- Visible cap over the foam float on top of a pool cleaner head.
- It must leave room for at least 60 cm³ of closed-cell foam, put in from below.
- Datum: the seat's floor, at the centre of the opening. The opening is an oval of 82.3 x 56.3 mm; the skin above it will be trimmed to the cap.
- Under the opening's edge lies an oval recess of 85.3 x 59.3 mm. Along 54 mm of each long side a ledge covers it, 2.15 mm above the floor.
- The two housing halves close on the cap from the sides.
- It may stand up to 40 mm above the seat.
- Full sun, chlorine, knocks from handling; it is the first thing people see.
- 30,000 a year.

Foam volume sets the height. Inside the given oval, with a 1.8 mm wall and a little play, 60 cm³ needs a half ellipsoid about 30 mm high. I make it 34 mm, which gives 68 cm³ and stays under the 40 mm limit.

ASA keeps its colour in the sun, and a polished mould cavity gives the gloss directly. The dome draws straight off its core without slides.

A lip runs round the foot, 1.5 mm wide and 2 mm high. The housing's ledges trap it with 0.15 mm of play, so no screw or glue shows. The gate is on this lip, where the recess hides its mark.

The part in CadQuery (millimetres):

```python
"""Float dome."""

import cadquery as cq

DOME_A = 41
DOME_B = 28
DOME_H = 34
DOME_WALL = 1.8
DOME_LIP = 1.5
DOME_LIP_T = 2


def dome_shape(grow):
    """Half an ellipsoid on z = 0."""
    half = cq.Solid.makeSphere(
        1, angleDegrees1=0, angleDegrees2=90, angleDegrees3=360
    ).rotate(cq.Vector(0, 0, 0), cq.Vector(0, 0, 1), 90)
    stretch = cq.Matrix(
        [
            [DOME_A + grow, 0, 0, 0],
            [0, DOME_B + grow, 0, 0],
            [0, 0, DOME_H + grow, 0],
        ]
    )
    return cq.Workplane(obj=half.transformGeometry(stretch))


lip = (
    cq.Workplane("XY")
    .ellipse(DOME_A + DOME_LIP, DOME_B + DOME_LIP)
    .extrude(DOME_LIP_T)
)

result = dome_shape(0).union(lip).cut(dome_shape(-DOME_WALL))
```
